Upper shell of a quadcopter's front arm, the same piece left and right. A lower shell closes it into one beam.

Datum: middle of the root face; X outboard, Z up.
- Motor seat: centre X 140.2, Z 89.6, leaning 5° inward. The motor has an 11.5 mm pilot, M2.5 screws from below on 9.5 mm radius at 100, 145, 215 and 260° from outboard, and a 4.5 mm lead hole at 180°, 10 mm radius.
- Hull socket: 13.4 × 10 mm, 31 mm deep, level. Its 2.2 mm screws come from below at 4.5, 15 and 26.5 mm, and from above at 20.75 mm.
- Lower shell: meets this one at mid-height, with a tongue 0.8 mm thick and 1.2 mm high. That is its size after welding; 0.25 mm more of it melts away.
- Inside: leads of 2.8, 1.1 and 1.1 mm, and an upright antenna, 4 × 0.8 × 16 mm, at X 48.8.

Loads at the motor: 13 N up, 10 N sideways. Rain, −20 to 50 °C. 60,000 a year.

Stiffness for little mass, and an antenna that must see through the wall, rule out metal and carbon fibre. I mould the shell in PA6-GF30, which also welds to a lower shell of the same plastic.

Everything draws vertically, so the tool needs no slides. The motor holes are vertical too, although the seat leans 5°. Over the 2 mm seat that shifts them by 0.17 mm, which the 3 mm holes for M2.5 screws absorb.

Walls are 1.6 mm, and a rebate takes the tongue of the lower shell for a shear weld. At the outer root screw the closed section carries 13 N × 145 mm = 1.88 N m. With about 117 mm³ that is 16 MPa; peaks at corners need a test.

Screw bosses about 4.5 mm across stand in the middle of the root. They leave some 2.85 mm on each side, just enough for the 2.8 mm lead on one and the two thin leads on the other. A hollow fin with 1.05 mm walls rises 18 mm above the arm and holds the antenna upright.

The part in CadQuery (millimetres):

```python
"""Front arm. X runs outboard and Z up, but the origin lies under the motor: the middle of the root face, where the arm meets the hull's shoulder, is at X -138.5, Z 101."""

import math
import cadquery as cq

HUB_Z, SEAM, LEVEL, RISE = 210, -138.5, 101, 29.7
ROOT, MIDDLE, TIP = (9.5, 20), (8.7, 18), (8, 16.3)
FIN = (-96, -83.5, 18)
CANT = 5  # the motors lean inward
ARM_WALL, SPIGOT_WALL, FIN_WALL, ROOT_WALL = 1.6, 1.6, 1.05, 2.6
POD = [(7, -24, 0), (15.5, -21.5, 3), (17.3, -11.5, 0), (15.9, 0, 0), (15, 8, 0), (14, 16, 0)]  # radius, height over the seat, lift of the outer side
POD_SEAM, POD_SEAT = 12, 2
SPIGOT_L, SPIGOT_W, SPIGOT_H, SPIGOT_SCREWS = 31, 13.4, 10, (4.5, 15, 26.5)  # the screws from below, measured from the seam
CAP_SCREW = 20.75
WELD_STEP = 1.2
CAN_H = 19.5
MOTOR_BOLT_R, MOTOR_WIRE_R, MOTOR_WIRE_D = 9.5, 10, 4.5
MOTOR_BOLT_ANGLES = (100, 145, 215, 260)
TUBE_D = 11.5
PILOT_D = 1.8
BOSS_D = 4.6
SEAT_Z = HUB_Z - CAN_H
MOTOR_SEAT = cq.Location(cq.Vector(0, 0, HUB_Z), cq.Vector(0, 1, 0), -CANT) * cq.Location(cq.Vector(0, 0, -CAN_H))


def tan(degrees):
    return math.tan(math.radians(degrees))


def pin(x, y, root, tip, d, draft=0.0):
    """An upright round, d across at its tip, that widens toward its root."""
    length = abs(root - tip)
    at = cq.Location(cq.Plane((x, y, tip), (3, 2, 0), (0, 0, root - tip)))
    if draft:
        return cq.Solid.makeCone(d / 2, d / 2 + length * tan(draft), length).moved(at)
    return cq.Solid.makeCylinder(d / 2, length).moved(at)


def rounded(w, l, corner):
    wire = cq.Wire.makePolygon([cq.Vector(a * w / 2, b * l / 2, 0) for a, b in ((-1, -1), (1, -1), (1, 1), (-1, 1))], close=True)
    return wire.fillet2D(corner, wire.Vertices())


def pilot(x, y, mouth, end):
    """The cored hole that a thread-forming screw cuts into."""
    return pin(x, y, mouth, end, PILOT_D - 0.08, 0.5)


def band(loops):
    """The four-sided panels between closed sections."""
    return [(a[i - 1], a[i], b[i], b[i - 1]) for a, b in zip(loops, loops[1:]) for i in range(len(a))]


def lid(loop):
    return [(loop[i], loop[i + 1], loop[-2 - i], loop[-1 - i]) for i in range(len(loop) // 2 - 1)]


def trunk(loops):
    return band(loops) + lid(loops[-1]) + [p[::-1] for p in lid(loops[0])]


def branch(panels, low, high, sections):
    """Opens the panels between the rows low and high, and grows a limb from there through its sections."""
    root = [*low, *high[::-1]]
    return [p for p in panels if not set(p) <= set(root)] + band([root, *sections]) + lid(sections[-1])


def weights(t):
    """The shares of a cubic's four poles at t."""
    return (1 - t) ** 3, 3 * t * (1 - t) ** 2, 3 * t**2 * (1 - t), t**3


def slopes(t):
    """The derivatives of those shares."""
    return -3 * (1 - t) ** 2, 3 * (1 - t) * (1 - 3 * t), 3 * t * (2 - 3 * t), 3 * t**2


def blend(poles, shares):
    return sum((pole * share for pole, share in zip(poles, shares)), cq.Vector(0, 0, 0))


def patch_point(poles, u, v):
    return blend([blend(row, weights(v)) for row in poles], weights(u))


def patch_normal(poles, u, v):
    along_u = blend([blend(row, weights(v)) for row in poles], slopes(u))
    along_v = blend([blend(row, slopes(v)) for row in poles], weights(u))
    return along_u.cross(along_v).normalized()


def patch_face(poles, steps=6):
    """A bicubic patch: its four border curves, filled through a grid of its points."""
    first, last = [row[0] for row in poles], [row[-1] for row in poles]
    borders = [cq.Edge.makeBezier(curve) for curve in (poles[0], last, poles[-1][::-1], first[::-1])]
    points = [patch_point(poles, i / steps, j / steps) for i in range(1, steps) for j in range(1, steps)]
    return cq.Face.makeNSidedSurface(borders, points)


def smooth(panels, wall=0.0):
    """A branching spline loft: one bicubic patch for each panel, so that limbs blend into their trunk. With wall: the room inside."""
    meeting = {}
    for p in panels:
        for v in p:
            meeting[v] = meeting.get(v, 0) + 1
    inner = {
        (p, k): (cq.Vector(p[k]) * meeting[p[k]] + (cq.Vector(p[k - 1]) + cq.Vector(p[k - 3])) * 2 + cq.Vector(p[k - 2])) * (1 / (meeting[p[k]] + 5))
        for p in panels
        for k in range(4)
    }

    def patches():
        near = {}
        for (p, k), pole in inner.items():
            for key in (p[k], (p[k], p[k - 1]), (p[k], p[k - 3])):
                near.setdefault(key, []).append(pole)
        at = {key: sum(poles, cq.Vector(0, 0, 0)) * (1 / len(poles)) for key, poles in near.items()}
        grids = []
        for p in panels:
            a, b, c, d = p
            grids.append([
                [at[a], at[a, d], at[d, a], at[d]],
                [at[a, b], inner[p, 0], inner[p, 3], at[d, c]],
                [at[b, a], inner[p, 1], inner[p, 2], at[c, d]],
                [at[b], at[b, c], at[c, b], at[c]],
            ])
        return grids

    if wall:
        for p, poles in zip(panels, patches()):
            for k, (u, v) in enumerate(((1, 1), (2, 1), (2, 2), (1, 2))):
                inner[p, k] = inner[p, k] - patch_normal(poles, u / 3, v / 3) * wall
    return cq.Solid.makeSolid(cq.Shell.makeShell([patch_face(poles) for poles in patches()]))


def arm_middle(s):
    return LEVEL + (s - SEAM) * tan(RISE)


def arm_section(s, half, high):
    z = arm_middle(s)
    return [(s, y, z - high / 2) for y in (-half, 0, half)] + [(s, y, z + high / 2) for y in (half, 0, -half)]


def arm_skin(wall=0.0):
    turns = [math.radians(135 + 45 * k) for k in range(8)]
    rings = [
        [(1.108 * r * math.cos(a) + (CAN_H - z) * tan(CANT), 1.108 * r * math.sin(a), SEAT_Z + z + (1.108 * r * tan(CANT) + lift) * math.cos(a)) for a in turns]
        for r, z, lift in POD
    ]
    beam = [
        arm_section(-23, TIP[0] + 0.3, TIP[1] + 0.5),
        arm_section(-36, *TIP),
        arm_section(-85, *MIDDLE),
        *(arm_section(SEAM + step, *ROOT) for step in (7, 1, -5, -11)),
    ]
    return smooth(branch(trunk(rings), rings[1][:3], rings[2][:3], [s[2::-1] + s[:2:-1] for s in beam]), wall)


def under_arm_seam(lift=0.0):
    """All that lies under the seam between an arm's channel and its lid."""
    top = SEAT_Z - POD_SEAM
    knee = SEAM + (top - LEVEL) / tan(RISE)
    profile = [(-220, LEVEL), (SEAM, LEVEL), (knee, top), (60, top), (60, 20), (-220, 20)]
    return cq.Workplane("XZ").polyline([(s, z + lift) for s, z in profile]).close().extrude(60, both=True)


def lid_side():
    """What belongs to the lid: the inner half of its wall steps up into the channel, as the tongue of a shear weld that runs on along the spigot."""
    start = SEAM - SPIGOT_L + 2
    return (
        arm_room(0.5)
        .intersect(under_arm_seam(WELD_STEP))
        .intersect(cq.Workplane("XY").box(60 - start, 80, 300, centered=False).translate((start, -40, 0)))
        .union(under_arm_seam())
    )


def spigot_section(wall=0.0):
    w, h, bevel = SPIGOT_W / 2 - wall, SPIGOT_H / 2 - wall, 2.2 - 0.6 * wall
    half = [(w - bevel - 0.1, -h), (w - 0.1, bevel - h), (w, 0), (w - 0.1, h - bevel), (w - bevel - 0.1, h)]
    return [(y, LEVEL + z) for y, z in half + [(-y, z) for y, z in half[::-1]]]


def spigot(wall=0.0):
    """The root that lies in the shoulder, or the room in it."""
    x0, x1 = SEAM - SPIGOT_L - wall, SEAM + 0.7 + wall * ROOT_WALL / SPIGOT_WALL
    return cq.Workplane("YZ").workplane(offset=x0).polyline(spigot_section(wall)).close().extrude(x1 - x0)


def fin(wall=0.0):
    """The antenna fin, with its top parallel to the arm."""
    start, end, height = FIN
    s, length = (start + end) / 2, end - start
    crown = arm_middle(s) + MIDDLE[1] / 2
    sections = []
    for rise, l, w in ((-5, length + 1, 5.6), (height - 1.2 - wall, length - 3.6, 4.5), (height - wall, length - 5, 3.4 + wall)):
        slope = cq.Plane((s, 0, crown + rise), (1, 0, tan(RISE)), (-tan(RISE), 0, 1))
        section = rounded((l - 2 * wall) / math.cos(math.radians(RISE)), w - 2 * wall, (w - 2 * wall) * 0.42)
        sections.append(section.moved(cq.Location(slope)))
    return cq.Solid.makeLoft(sections, True)


def past_root(gap):
    """What lies inboard of the arm's end wall, which has draft both ways from the seam."""
    s, lean = SEAM + gap, 40 * tan(0.6)
    profile = [(-200, LEVEL - 40), (s + lean, LEVEL - 40), (s, LEVEL), (s + lean, LEVEL + 40), (-200, LEVEL + 40)]
    return cq.Workplane("XZ").polyline(profile).close().extrude(30, both=True)


def over_seat(z):
    """What lies above the height z over the motor's seat."""
    return cq.Workplane("XY").box(60, 60, 40 - z, centered=(True, True, False)).translate((0, 0, z)).val().moved(MOTOR_SEAT)


def arm_room(share=1.0):
    """What lies inside the arm, past that share of its walls."""
    return (
        cq.Workplane(obj=arm_skin(share * ARM_WALL))
        .union(fin(share * FIN_WALL))
        .cut(past_root(share * ROOT_WALL))
        .cut(over_seat(-share * POD_SEAT))
        .union(spigot(share * SPIGOT_WALL))
    )


def arm_shell():
    """The hollow arm before it is parted."""
    return (
        cq.Workplane(obj=arm_skin())
        .union(fin())
        .cut(past_root(0.05))
        .cut(over_seat(0))
        .union(spigot())
        .cut(arm_room())
    )


def motor_bolts():
    return [(MOTOR_BOLT_R * math.cos(a), MOTOR_BOLT_R * math.sin(a)) for a in map(math.radians, MOTOR_BOLT_ANGLES)]


low, high = LEVEL - SPIGOT_H / 2 + SPIGOT_WALL, LEVEL + SPIGOT_H / 2
channel = arm_shell().cut(lid_side())
for s in (*SPIGOT_SCREWS, CAP_SCREW):
    channel = channel.union(pin(SEAM - s, 0, high - 0.6, low, BOSS_D - 0.2, 0.7))
for s in SPIGOT_SCREWS:
    channel = channel.cut(pilot(SEAM - s, 0, low - 0.1, high - 0.9))
channel = channel.cut(pilot(SEAM - CAP_SCREW, 0, high + 0.1, low + 0.9))
for (x, y), d in [((0, 0), TUBE_D + 0.3), ((-MOTOR_WIRE_R, 0), MOTOR_WIRE_D), *((bolt, 3) for bolt in motor_bolts())]:
    hx, hy, hz = (MOTOR_SEAT * cq.Location(cq.Vector(x, y, -POD_SEAT / 2))).toTuple()[0]
    channel = channel.cut(pin(hx, hy, hz - 1.8, hz + 2, d))

result = channel
```
